On the picking head a servo swings a hose mouth under the fruit. I need the bracket that hangs this servo below the head. Datum: the head's round back plate and its axis; angles from "up".

The bracket screws to the plate's front with three M4 at 33 mm radius, at 0°, 150° and 210°. A 42 mm square motor stands through it on the axis. Three M4 cap heads on a 70 mm circle, at 60°, 180° and 300°, must stay reachable.

The servo's shaft points down, 38 mm ahead of the plate. Its ears rest 80 mm below the axis, with M3 screws at 49.5 × 10 mm; its body is 40.4 × 20 mm, centred 10.1 mm to one side of the shaft. Around the shaft, a bearing seat fixes with three M3 on a 60 mm circle, 90 mm below the axis.

The hose tugs with up to 20 N, 210 mm ahead of the plate. Ten a year.

Two faces at right angles, a servo opening and stand-offs would mean several set-ups on a mill. Printed in PA12 it is one piece with no tooling, and light at the end of an arm.

An upright plate, 90 mm wide and 5 mm thick, fits round the motor with a 42.6 mm square opening. Three 8.5 mm holes leave the cap heads free. A shelf of the same thickness runs 78 mm forward, its upper face 80 mm below the axis for the servo's ears. Three bosses, 5 mm high, bring the bearing seat down to 90 mm.

The tug makes 20 × 0.21 = 4.2 Nm at the corner, or 11 N/mm² on the bare 90 × 5 mm section. Two side ribs, 28 × 32 mm, stiffen it further. Beside the servo's opening about 42 mm of width is left, and the stress is about 20 N/mm², less than half of what PA12 bears.

CAD program (CadQuery, mm):

```python
"""Head bracket. The back plate's front lies on z = 0, z runs ahead along the head's axis, and x points up."""

import math
import cadquery as cq

ADAPTER_PCD = 70
HEAD_SCREW_R = 33
HEAD_W, HEAD_T, HEAD_UP, SHELF_DROP, SHELF_L, SERVO_Z = 90, 5, 39, 80, 78, 38
NEMA = 42
SERVO = (40.4, 20, 36.7)
SERVO_AXIS = 10.1
SERVO_SCREWS = (49.5, 10)
SWING_BEARING_Z = 13.5
SWING_PCD = 60
CLEARANCE = {3: 3.4, 4: 4.5}


def polar(radius, angle):
    return radius * math.cos(math.radians(angle)), radius * math.sin(math.radians(angle))


HEAD_SCREWS = [polar(HEAD_SCREW_R, angle) for angle in (0, 150, 210)]
SERVO_MID = SERVO_AXIS - SERVO[0] / 2
SERVO_EAR_T = 2.5
SERVO_PLACE = cq.Plane(origin=(-SHELF_DROP, 0, SERVO_Z), xDir=(0, 1, 0), normal=(-1, 0, 0))
SWING_SEAT_Z = SWING_BEARING_Z - 1

y, under = HEAD_W / 2, -SHELF_DROP - HEAD_T
seat = SWING_SEAT_Z - SERVO_EAR_T

back = (
    cq.Workplane("XY", origin=(under, -y, 0))
    .box(HEAD_UP - under, HEAD_W, HEAD_T, centered=False)
    .edges("|Z and >X")
    .fillet(18)
)
shelf = (
    cq.Workplane("XY", origin=(under, -y, 0))
    .box(HEAD_T, HEAD_W, SHELF_L, centered=False)
    .edges("|X and >Z")
    .fillet(28)
)
bracket = back.union(shelf)

for side in (2 - y, y - 2):
    rib = (
        cq.Workplane("XZ", origin=(0, side, 0))
        .polyline([(-SHELF_DROP, HEAD_T), (28 - SHELF_DROP, HEAD_T), (-SHELF_DROP, HEAD_T + 32)])
        .close()
        .extrude(2, both=True)
    )
    bracket = bracket.union(rib)

servo = (
    cq.Workplane(SERVO_PLACE)
    .center(SERVO_MID, 0)
    .rect(SERVO[0] + 0.6, SERVO[1] + 0.6)
    .extrude(HEAD_T)
)
swing_bosses = cq.Workplane(SERVO_PLACE).polarArray(SWING_PCD / 2, 0, 360, 3).circle(4.5).extrude(seat)
stepper = (
    cq.Workplane("XY")
    .rect(NEMA + 2 * 0.3, NEMA + 2 * 0.3)
    .extrude(HEAD_T)
    .edges("|Z")
    .chamfer(4)
)
bracket = bracket.cut(servo).union(swing_bosses).cut(stepper)

head_holes = cq.Workplane("XY").pushPoints(HEAD_SCREWS).circle(CLEARANCE[4] / 2).extrude(HEAD_T)
adapter_holes = cq.Workplane("XY").polarArray(ADAPTER_PCD / 2, 60, 360, 3).circle(8.5 / 2).extrude(HEAD_T)
servo_holes = (
    cq.Workplane(SERVO_PLACE)
    .center(SERVO_MID, 0)
    .rarray(*SERVO_SCREWS, 2, 2)
    .circle(CLEARANCE[3] / 2)
    .extrude(HEAD_T)
)
swing_holes = (
    cq.Workplane(SERVO_PLACE)
    .polarArray(SWING_PCD / 2, 0, 360, 3)
    .circle(CLEARANCE[3] / 2)
    .extrude(seat)
)

result = bracket.cut(head_holes).cut(adapter_holes).cut(servo_holes).cut(swing_holes)
```
